Drawers with plain faces need something to pull on. This part closes the lower edge of a drawer front and serves as its handle.

- Drawer front: 546 mm wide, 19 mm thick, with visible ash veneer. Datum: its lower edge and inner face.
- A groove 6 mm wide and 7 mm deep runs along the middle of that edge. It is 544 mm long and closed at both ends.
- The next drawer front begins 23 mm below the edge. Fingertips must get in between.
- It may stand out up to 25 mm from the front's face.
- Loads: a hand leaning down with 150 N, and a forward tug of 200 N, each spread over about 80 mm.
- Bare hands touch it daily.
- Three per cabinet, 1,200 a year.

Fingertips need height, so the strip is only 10 mm thick and leaves 13 mm free below. It stands out 12 mm from the face. A cove underneath, 4 mm deep, gives the fingers a lip about 4 mm thick to hook behind.

Solid ash matches the veneer and can be shaped where hands touch it, which plywood edges can't without showing their layers. The grain runs along the strip, so the loads act across it, its weak direction. Leaning with 150 N bends the 6 mm left above the cove at 150 x 9 / 480 = 2.8 MPa, against about 6 MPa for ash. The tug gives about 2 MPa in the lip.

A tongue 5.8 mm thick and 6 mm high glues into the groove. It is 542 mm long, 1 mm short of the groove at each end.

The router cuts the cove with a 10 mm ball cutter from below and the tongue from above. Front corners are rounded to 4 mm and the long front edges chamfered 1 mm. The cutter leaves the cove's two long edges sharp, and bare fingers pull on the front one. Both are rounded to about 0.5 mm, which sanding does once the cove is cut.

The part in CadQuery (millimetres):

```python
"""Grip strip."""

import cadquery as cq

WIDTH = 1100  # of the cabinet
BOARD = 19  # plywood, bought with ash veneer on both faces
BAND = 1
EASE = 1
FRONT_GAP = 4
SIDE_REVEAL = 2
FRONT_W = (WIDTH - FRONT_GAP) / 2 - SIDE_REVEAL
TONGUE = 6
TONGUE_PLAY = 0.2
TONGUE_L = FRONT_W - 4 * BAND  # it stops short of the bands that close its groove
GRIP_H, GRIP_OUT, GRIP_R = 10, 12, 4
COVE_R, COVE_DEPTH, COVE_IN = 5, 4, 9  # finger cove
COVE_EASE = 0.5  # rounds the cove's long edges for bare fingers

blank = cq.Workplane("XY", origin=(0, -BOARD - GRIP_OUT, -GRIP_H)).box(
    FRONT_W + 2 * GRIP_R, BOARD + GRIP_OUT, GRIP_H, centered=(True, False, False)
)  # overlong, until the outline trims it
outline = (
    cq.Workplane("XY", origin=(0, -BOARD - GRIP_OUT, -GRIP_H))
    .box(FRONT_W, BOARD + GRIP_OUT, 3 * GRIP_H, centered=(True, False, True))
    .edges("|Z and <Y")
    .fillet(GRIP_R)
)
tongue = cq.Workplane("XY", origin=(0, -BOARD / 2, 0)).box(
    TONGUE_L, TONGUE - TONGUE_PLAY, TONGUE, centered=(True, True, False)
)
cove = (
    cq.Workplane("YZ", origin=(0, COVE_IN - BOARD - GRIP_OUT, COVE_DEPTH - COVE_R - GRIP_H))
    .circle(COVE_R)
    .extrude(FRONT_W, both=True)
)

strip = (
    blank.edges("|X and <Y")
    .chamfer(EASE)
    .cut(cove)
    .faces("%CYLINDER")
    .edges("|X")
    .fillet(COVE_EASE)
    .intersect(outline)
    .union(tongue)
)

result = strip
```
